Four control surfaces on a small aircraft, two ailerons and two tail flaps, are each pushed by a 2 mm wire rod. One lever design should serve all of them, left and right.

Datum: 0.1 below the front edge of the surface's underside, which leaves room for the bond line; y aft, z up, mm.

- Rod pin at y −2.5, z −7, across the span.
- Torque tube, 6 outside, along the span at y 2.8, z 4; the lever must drive it.
- The surface has a notch 10 wide. Its front face leans forward by 29 to 30° going up.
- The thinnest surface is 8.28 thick at the datum and tapers by 7.4° toward the rear.
- Rod force 95 N: a stalled servo's 0.9 N m on a 12 mm arm at the end of its swing, where 9.5 mm of lever is left.
- 200 a year.

An eye, a foot and a lever in one small piece would take several milling set-ups; printed in PA12 powder it needs none, and 200 a year justify no mould.

The eye is 9.8 mm wide and 8 mm high. At the tube the top of the thinnest surface lies at 0.1 + 8.28 − 2.8 × tan 7.4° = 8.02 mm, so the eye just fits; what the print leaves proud is sanded off. The eye's top falls toward the rear with the taper and its front follows the bevel. The tube passes through a 6.1 mm hole and is potted with resin, so the torque goes into the tube and not into the soft surface around it. Powder printing holds only about ±0.2 mm, so this hole and the pin's are drilled to size afterwards.

A foot of 12 × 22 × 1 mm spreads what remains over the underside. The lever below it is 2 mm thick. In the 2.1 mm pin hole, 95 N from the 2 mm rod gives 95 / (2 × 2) = 24 MPa, which PA12 bears. The shape is symmetric across the span, so one part fits both hands.

The part in build123d (millimetres):

```python
"""Horn."""

from math import radians, tan
from build123d import *

GLUE = 0.1  # bond line
BEVEL = 30
FLAP_TAPER = 3.7
HORN_PIN, HORN_THICK = (-2.5, -7), 2  # from a bond line below the front edge of the surface's underside
TORQUE_TUBE, TORQUE_TUBE_AT, HORN_EYE_D = (6, 5), (2.8, 4), 9.8  # outside and bore; its place is measured like the pin's
HORN_FOOT = (12, 22, 1)
PIN_HOLE = 2.1


def tand(angle):
    return tan(radians(angle))


def outline(points, plane=Plane.XY):
    """A closed polygon on a plane."""
    with BuildSketch(plane) as sketch:
        with BuildLine():
            Polyline(*points, close=True)
        make_face()
    return sketch.sketch


def patch(x0, x1, y0, y1, radius=0):
    """A rectangle from its edges."""
    with BuildSketch() as sketch:
        with Locations(((x0 + x1) / 2, (y0 + y1) / 2)):
            RectangleRounded(x1 - x0, y1 - y0, radius) if radius else Rectangle(x1 - x0, y1 - y0)
    return sketch.sketch


def plate(section, thickness, plane=Plane.XY):
    with BuildPart() as part:
        with BuildSketch(plane):
            add(section)
        extrude(amount=thickness)
    return part.part


SPANWISE = Rot(0, 90, 0)


def spanned(section, start, length):
    """A section in (y, z), run along X."""
    with BuildPart() as part:
        with BuildSketch(Plane.YZ.offset(start)):
            add(section)
        extrude(amount=length)
    return part.part


def horn_eye(by=0):
    """The plan of the eye that grips a torque tube, run out through the bevel."""
    with BuildSketch() as eye:
        SlotCenterPoint((0, -HORN_EYE_D / 2), (0, TORQUE_TUBE_AT[0]), HORN_EYE_D + 2 * by)
    return eye.sketch


wide, long, thick = HORN_FOOT
(y, z), (u, v), r = HORN_PIN, TORQUE_TUBE_AT, HORN_EYE_D / 2
with BuildPart() as horn:
    extrude(horn_eye(), 2 * v)
    add(spanned(outline([(0, 0), (u + 2 * r, 0), (u + 2 * r, 2 * v - 2 * r * tand(2 * FLAP_TAPER)), (u, 2 * v), (3 * GLUE - 2 * v * tand(BEVEL), 2 * v)]), -wide, 2 * wide), mode=Mode.INTERSECT)
    with Locations(Pos(0, u, v) * SPANWISE):
        Hole((TORQUE_TUBE[0] + GLUE) / 2)
    add(plate(patch(-wide / 2, wide / 2, 0, long, 2), thick, Plane.XY.offset(-thick)))
    with BuildSketch(Plane.YZ):
        add(outline([(0, 0), (y - 2.8, z + 1), (y + 1.3, z - 2.7), (long - 2, -thick), (long - 2, 0)]))
        with Locations(HORN_PIN):
            Circle(3)
            Circle(PIN_HOLE / 2, mode=Mode.SUBTRACT)
    extrude(amount=HORN_THICK / 2, both=True)

result = horn.part
```
